- First link of a robot thumb: it joins two parallel hinges 35.5 mm apart and houses the motor that bends the second one.
- Datum: base hinge along x; z to the second hinge, y to the thumb's back.
- Base hinge: tongue 10.4 mm wide. Second hinge: tongue 13.4 mm wide. Both have 0.4 mm bush flanges and 3 mm pins with a 2.3 mm press length and 5 mm heads.
- Second hinge: a wheel of 16.8 mm diameter, 4.5 mm wide, centred at x 2.45. Its worm runs along z at x 2.45, y 11.7.
- Gearmotor: 10 mm diameter, face at z 27, 31 mm long; it reacts with 0.12 N m. A 10 mm bearing on its face has a 1.7 mm locking spot in its side at z 28.45. The worm's far bush, 4 mm outside and 2 mm long, starts at z 40.3 and takes 140 N of thrust.
- A 2.5 mm link dowel crosses at y −3.9, z 33.25.
- A link and two leads pass along the front, between the hinges.
- 40 a year.

The worm's distance from its wheel has to hold under 140 N, so hinge bores, motor bore and bush seat belong in one piece. I mill it from 7075 aluminium.

The section is a channel, open to the front, with a barrel on its back. The channel is 11.4 mm wide, which fits the base tongue and lets link and leads run through. At the far end it widens to 14.4 mm for the second tongue, between cheeks 2.3 mm thick.

Two places on the outside are shaped for these cheeks. The flank at +x stands upright at x 9.5 up to y 5, and only then leans to the barrel. Leaning all the way from the front, it would leave that cheek only 2.0 mm thick at the pin; driven down to its head, the pin's press length would stand out 0.2 mm into 0.1 mm of end play and bind the hinge. At −x, the 2 mm rounding of the outer edge has its centre at y 7, which leaves about 1.4 mm of metal between the inner corner of the widened channel and the outside; with the centre at y 5 it would be only 0.35 mm. The edge runs the whole length like this, so the flank has no step.

The barrel has a 10.03 mm bore and a wall of about 1.3 mm. The motor slides in from the base end. At the far end a 2 mm wall holds the worm's bush and takes its thrust. The widened channel, with its floor at y 8.3, cuts into the bore and opens it 7.4 mm wide, which lets the wheel reach the worm.

An M1.6 set screw from the side keys the motor's front bearing; 0.12 N m at 5 mm radius is only about 25 N on it. The base pins' heads sit in 6.8 mm recesses, so their press length stays 2.3 mm although the body is 19 mm wide.

The model, in CadQuery:

```python
"""Thumb body."""

import math
import cadquery as cq

END_PLAY = 0.1
LEAD_IN = 0.3
CORNER = 1.7  # what a 1/8 inch cutter leaves
PIN_D = 3
PIN_RECESS_D = 6.8
BUSH_D = 4
BUSH_L = 2
BUSH_FLANGE_T = 0.4
ANCHOR_SEAT = 2.5
CHEEK = 2.3
TONGUE = 10.4
WIDE_TONGUE = 13.4
GAP, WIDE_GAP = (t + 2 * (BUSH_FLANGE_T + END_PLAY) for t in (TONGUE, WIDE_TONGUE))
FORK, WIDE_FORK = GAP + 2 * CHEEK, WIDE_GAP + 2 * CHEEK
ANCHOR = (4.5, 210)
FLARE_END = 8.5
THUMB_L = (35.5, 33.5, 38)
THUMB_BODY_Y, THUMB_FLOOR, THUMB_FORK_FLOOR, BARREL_R, BARREL_END, SPOT_FACE_D = (-6, 5), 3.8, 8.3, 6.3, -0.5, 2.5
MOTOR_D = 10
MOTOR_BACKSET = 8.5
MODULE = 0.7
TEETH = 22
WHEEL_W = 4.5
WORM_PITCH_D = 8
WORM_WALL = 4.8
WORM_BEARING_BAND = 2.9
SET_SCREW_AT = THUMB_L[0] - MOTOR_BACKSET + WORM_BEARING_BAND / 2
CENTRES = (MODULE * TEETH + WORM_PITCH_D) / 2
THUMB_CHANNEL = WIDE_TONGUE - 2 * BUSH_L
THUMB_WHEEL_X = (THUMB_CHANNEL - WHEEL_W) / 2
X, Z = cq.Vector(1, 0, 0), cq.Vector(0, 0, 1)
SIDES, FAR = (-1, 1), 120


def polar(radius, angle, u=0, v=0):
    return u + radius * math.cos(math.radians(angle)), v + radius * math.sin(math.radians(angle))


def belt(sketch, *stops):
    """The outline that a taut belt takes, anticlockwise, round (u, v, radius); a negative radius is hollow, none is a corner."""
    stops = [(s[0], s[1], s[2] if len(s) > 2 else 0) for s in stops]
    spans = []
    for (ua, va, ra), (ub, vb, rb) in zip(stops, stops[1:] + stops[:1]):
        du, dv = ub - ua, vb - va
        lean = math.acos(max(-1, min(1, (ra - rb) / math.hypot(du, dv))))
        out = math.degrees(math.atan2(dv, du) - lean)
        spans.append((polar(ra, out, ua, va), polar(rb, out, ub, vb)))
    sketch = sketch.moveTo(*spans[0][0])
    for (_, end), (onward, _) in zip(spans, spans[1:] + spans[:1]):
        sketch = sketch.lineTo(*end)
        if math.dist(end, onward) > 1e-5:
            sketch = sketch.tangentArcPoint(onward, relative=False)
    return sketch.close()


def block(x0, x1, y0, y1, z0, z1):
    return cq.Workplane("XY").box(x1 - x0, y1 - y0, z1 - z0, centered=False).translate((x0, y0, z0))


def bore(at, along, d, depth, lead=0):
    """A hole from a face, with its lead-in chamfer."""
    mouth = [(d / 2 + lead, 0), (d / 2, lead)] if lead else [(d / 2, 0)]
    across = cq.Plane(at, normal=along).xDir
    return (
        cq.Workplane(cq.Plane(at, xDir=across, normal=across.cross(along)))
        .polyline([(0, 0), *mouth, (d / 2, depth), (0, depth)])
        .close()
        .revolve(360, (0, 0), (0, 1))
    )


length, (front, back), half = THUMB_L[0], THUMB_BODY_Y, WIDE_FORK / 2
wall, window = length + WORM_WALL, WHEEL_W / 2 + 0.6

# upright at +x, for a full cheek at the pin; the edge at -x lies higher, for metal round the widened channel's corner
body = belt(
    cq.Workplane("XY", origin=(0, 0, -10)),
    (-half, front - 2),
    (half, front - 2),
    (half, back),
    (THUMB_WHEEL_X, CENTRES, BARREL_R),
    (-half + 2, back + 2, 2),
).extrude(wall + BUSH_L + 10)
side = belt(
    cq.Workplane("YZ"),
    (0, 0, -front - 1),
    (THUMB_FLOOR + 1 + CORNER, BARREL_END - CORNER, -CORNER),
    (CENTRES + BARREL_R + 0.5, BARREL_END),
    (CENTRES + BARREL_R - 3, wall + BUSH_L - 3, 3.5),
    (front + 6.5, wall + BUSH_L + 0.5 - 6.5, 6.5),
    (front + 4, 3, 4),
).extrude(FAR, both=True)
body = body.intersect(side)

body = body.cut(block(-GAP / 2, GAP / 2, -FAR, THUMB_FLOOR, -FAR, FAR))
body = body.cut(block(-GAP / 2, GAP / 2, -FAR, FAR, -FAR, BARREL_END))
body = body.cut(
    block(-WIDE_GAP / 2, WIDE_GAP / 2, -FAR, THUMB_FORK_FLOOR, length - FLARE_END, FAR).edges("|Y").fillet(CORNER)
)
# room for the wheel; the widened channel and the bore already clear all of it
body = body.cut(
    block(THUMB_WHEEL_X - window, THUMB_WHEEL_X + window, 0, CENTRES, length - 5.5, wall).edges("|Y").fillet(CORNER)
)

for d, end, lead in ((MOTOR_D + 0.03, wall, LEAD_IN), (BUSH_D, FAR, 0)):
    body = body.cut(bore((THUMB_WHEEL_X, CENTRES, BARREL_END), Z, d, end - BARREL_END, lead))

for s in SIDES:
    body = body.cut(bore((s * FORK / 2, 0, 0), X * s, PIN_RECESS_D, 5))
for width, z in ((FORK, 0), (WIDE_FORK, length)):
    for s in SIDES:
        body = body.cut(bore((s * width / 2, 0, z), X * -s, PIN_D, width / 2, LEAD_IN))

body = body.cut(
    cq.Workplane("YZ").moveTo(*polar(*ANCHOR, 0, length)).circle(ANCHOR_SEAT / 2).extrude(FAR, both=True)
)

# the set screw that keys the worm bearing is reached from outside
set_screw = (THUMB_WHEEL_X - MOTOR_D / 2 - 2, CENTRES, SET_SCREW_AT)
body = body.cut(bore(set_screw, X * -1, SPOT_FACE_D, 5))
body = body.cut(bore(set_screw, X, 1.6, 2.2))

result = body
```
